Brake torque of up to 6.9 N m has to pass from a friction disc into a 10 mm pinion shaft. The disc is 5 mm thick, has a hexagonal hole 22.3 mm across flats with 1.5 mm corner radii, and must slide along the part as it wears. The shaft has a shoulder at one end of the seat, a circlip groove 19 mm further on, and a 3 x 16 mm key between them, 1.8 mm deep in the shaft. Beyond the disc, fixed steel parts surround the hub with a 28 mm bore. It runs dry in brake dust at 3,000 rpm, and 3,000 are made each year.

Hexagon bar of C45, 22 mm across flats, already has the section that the disc needs, with 0.3 mm of play, so no flats have to be milled. Turning the corners down to 24.4 mm clears the radii in the disc's hole and leaves 1.8 mm to the fixed bore.

The hub fills the 19 mm between shoulder and circlip, which hold it endways, and covers the whole key. The key's straight part sees 6.9/0.005 = 1,380 N on 13 x 1.2 mm, or 88 MPa.

The bore is 10.02 mm, so the hub slides on by hand. Its broached keyway points at a corner of the hexagon, where 5.7 mm of wall remains outside it. Chamfers of 0.8 mm on both ends lead the disc on.

The model, in build123d:

```python
"""Brake hub, on the shaft's axis z: the shaft's shoulder lies at z = 82.6, not at 0, and the circlip at z = 101.6."""

from build123d import *

BRAKE_KEY = (3, 16, 1.8)
KEY_TOP_PLAY = 0.3
HUB_SEAT_D = 10
HUB_AF = 22
HUB_D = 24.4
HUB_Z = (82.6, 101.6)
HUB_OUTSIDE = [(HUB_D, HUB_Z[0], 0.8), (HUB_D, HUB_Z[1], 0.8)]
HUB_INSIDE = [(HUB_SEAT_D + 0.02, HUB_Z[0], 0.3), (HUB_SEAT_D + 0.02, HUB_Z[1], 0.3)]


def half_section(outline):
    """The half section of a round piece, from its rows."""
    with BuildSketch(mode=Mode.PRIVATE) as section:
        points = [(row[0] / 2, row[1]) for row in outline]
        with BuildLine():
            Polyline(*points, close=True)
        make_face()
        for row, point in zip(outline, points):
            corner = section.vertices().sort_by_distance((*point, 0))[0]
            if len(row) == 3:
                chamfer(corner, row[2])
            elif len(row) == 4:
                fillet(corner, row[3])
    return Plane.XZ * section.sketch


def level(z):
    return Plane.XY.offset(z)


def hexagon(across_flats, z0, z1, mode=Mode.ADD):
    """A hexagonal prism in the piece that is being built, with a corner on +x."""
    with BuildSketch(level(z0), mode=Mode.PRIVATE) as section:
        RegularPolygon(across_flats / 2, 6, major_radius=False)
    return extrude(section.sketch, amount=z1 - z0, mode=mode)


def keyway_top(key, shaft_d):
    return shaft_d / 2 - key[2] + key[0] + KEY_TOP_PLAY


def keyway(key, shaft_d, z0, z1):
    """An open keyway on +x of the hub that is being built."""
    with BuildSketch(level(z0), mode=Mode.PRIVATE) as slot:
        Rectangle(keyway_top(key, shaft_d), key[0], align=(Align.MIN, Align.CENTER))
    extrude(slot.sketch, amount=z1 - z0, mode=Mode.SUBTRACT)


with BuildPart() as hub:
    hexagon(HUB_AF, HUB_Z[0] - 1, HUB_Z[1] + 1)
    revolve(half_section(HUB_OUTSIDE + HUB_INSIDE[::-1]), Axis.Z, mode=Mode.INTERSECT)
    keyway(BRAKE_KEY, HUB_SEAT_D, *HUB_Z)

result = hub.part
```
